- Insulating, vacuum-tight wall of a 7.2 kV vacuum interrupter. It keeps two live ends apart and carries a floating metal screen round the arc.
- Datum: lower end face, z = 0, on the axis.
- Flat copper rings, 54 mm inside and 63 mm outside, join vacuum-tight at z = 0 and z = 104.
- The screen is lowered from above. Its barrel is 49 mm across. Its shoulder, 30° off the axis, narrows downward through 45 mm diameter at z = 27 to a 44.4 mm neck. A 45° bead is then rolled out below, starting from 45 mm diameter at z = 25.
- Surface path outside between the rings: at least 110 mm, with a tenth in hand for dust.
- 60 kV impulse end to end; vacuum inside, indoor air outside.
- The joints are made in a vacuum furnace near 820 °C.
- Room: 75 mm diameter.
- 30,000 a year.

Alumina insulates, holds vacuum and survives the furnace. The tube is pressed isostatically, turned green and fired. The ends and the ledge's cone are then ground and metallised for brazing.

The bore is 52 mm, 1.5 mm clear of the screen all round. Inside, a ledge narrows to 45 mm. Its upper face is a 30° cone that centres the screen, and its underside slopes at 45° to meet the bead. The ledge's corners are rounded to 1 mm.

The end faces run from 52 to 64 mm, so the copper rings lie fully on ceramic.

A plain outside gives only 104 mm of surface path. I add four ribs below and seven above a smooth 64 mm band. They are 66 mm across, 2.75 mm deep and 8 mm apart, with round crests and roots that suit turning and wiping. Each pitch has about 10.1 mm of surface, so nine pitches bring the path to about 123 mm. The wall is still 4.25 mm thick at the roots.

CAD program (OpenSCAD, mm):

```openscad
// Envelope. Ribbed alumina tube, drawn as ground; a stock above 0 adds that height to the ends and the ledge's cone for grinding.

$fn = 96;
eps = 0.01;

ENVELOPE_H = 104;
RIB_D = 66;
ROOT_D = 60.5;
BAND_D = 64;
RIBS_BELOW = 4;
RIBS_ABOVE = 7;
RIB_PITCH = 8;
FIRST_RIB = 5;
// degrees off the axis
RIB_FLANK = 50;
BAND_FLANK = 30;
END_FLANK = 12;
BAND_BLEND = 3;
ENVELOPE_EDGE = 0.3;
BORE_D = 52;
LEDGE_D = 45;
LEDGE_TOP = 27;
LEDGE_H = 2;
LEDGE_R = 1;
CONE_SLOPE = tan(30);  // of the ledge's seat, which centres the screen

function unit(v) = v / norm(v);

// Points of the arc that rounds corner p, between its neighbours a and b.
function rounded(a, p, b, radius) =
    let (
        u = unit(a - p),
        v = unit(b - p),
        half = acos(u * v) / 2,
        reach = radius / tan(half),
        centre = p + unit(u + v) * radius / sin(half),
        from = p + u * reach - centre,
        to = p + v * reach - centre,
        start = atan2(from[1], from[0]),
        sweep = (atan2(to[1], to[0]) - start + 540) % 360 - 180,
        steps = ceil(abs(sweep) * $fn / 360)
    )
    [for (i = [0 : steps])
        let (angle = start + sweep * i / steps)
        centre + radius * [cos(angle), sin(angle)]];

// Section to revolve about Z, from rounded corners [r, z, radius].
module half_section(corners) {
    n = len(corners);
    xy = [for (corner = corners) [corner[0], corner[1]]];
    polygon([for (i = [0 : n - 1])
        each rounded(xy[(i + n - 1) % n], xy[i], xy[(i + 1) % n], corners[i][2])]);
}

// Corners of a row of ribs, which runs out to the band's diameter at the slopes below and above.
function rib_row(first, count, below, above) =
    let (
        overshoot = (RIB_PITCH * tan(RIB_FLANK) - (RIB_D - ROOT_D)) / 4,
        radius = overshoot / (1 / cos(RIB_FLANK) - 1)
    )
    [for (i = [0 : count - 1])
        let (
            z = first + i * RIB_PITCH,
            low = i == 0 ? below : RIB_FLANK,
            high = i == count - 1 ? above : RIB_FLANK,
            reach = radius / cos((low + high) / 2),
            lean = (high - low) / 2,
            crest = [RIB_D / 2 - radius + reach * cos(lean), z + reach * sin(lean), radius],
            root = [ROOT_D / 2 - overshoot, z + RIB_PITCH / 2, radius]
        )
        each (i < count - 1 ? [crest, root] : [crest])];

stock = 0;

lower = rib_row(FIRST_RIB, RIBS_BELOW, END_FLANK, BAND_FLANK);
upper = rib_row(ENVELOPE_H - FIRST_RIB - (RIBS_ABOVE - 1) * RIB_PITCH, RIBS_ABOVE, BAND_FLANK, END_FLANK);
band = BAND_D / 2;
bore = BORE_D / 2;
ledge = LEDGE_D / 2;
run_out = (upper[0][0] - band) / tan(BAND_FLANK);
seat = LEDGE_TOP + stock;

rotate_extrude($fn = 180)
    half_section(concat(
        [[bore, 0, ENVELOPE_EDGE], [band, 0, ENVELOPE_EDGE]],
        lower,
        [[band, lower[len(lower) - 1][1] + run_out, BAND_BLEND],
         [band, upper[0][1] - run_out, BAND_BLEND]],
        upper,
        [[band, ENVELOPE_H, ENVELOPE_EDGE],
         [bore, ENVELOPE_H, ENVELOPE_EDGE],
         [bore, seat + (bore - ledge) / CONE_SLOPE, LEDGE_R],
         [ledge, seat, LEDGE_R],
         [ledge, LEDGE_TOP - LEDGE_H, LEDGE_R],
         [bore, LEDGE_TOP - LEDGE_H - (bore - ledge), LEDGE_R]]
    ));

if (stock > 0)
    for (z = [-stock, ENVELOPE_H - eps])
        translate([0, 0, z])
            linear_extrude(stock + eps)
                difference() {
                    circle(band - ENVELOPE_EDGE, $fn = 180);
                    circle(bore + ENVELOPE_EDGE, $fn = 180);
                }
```
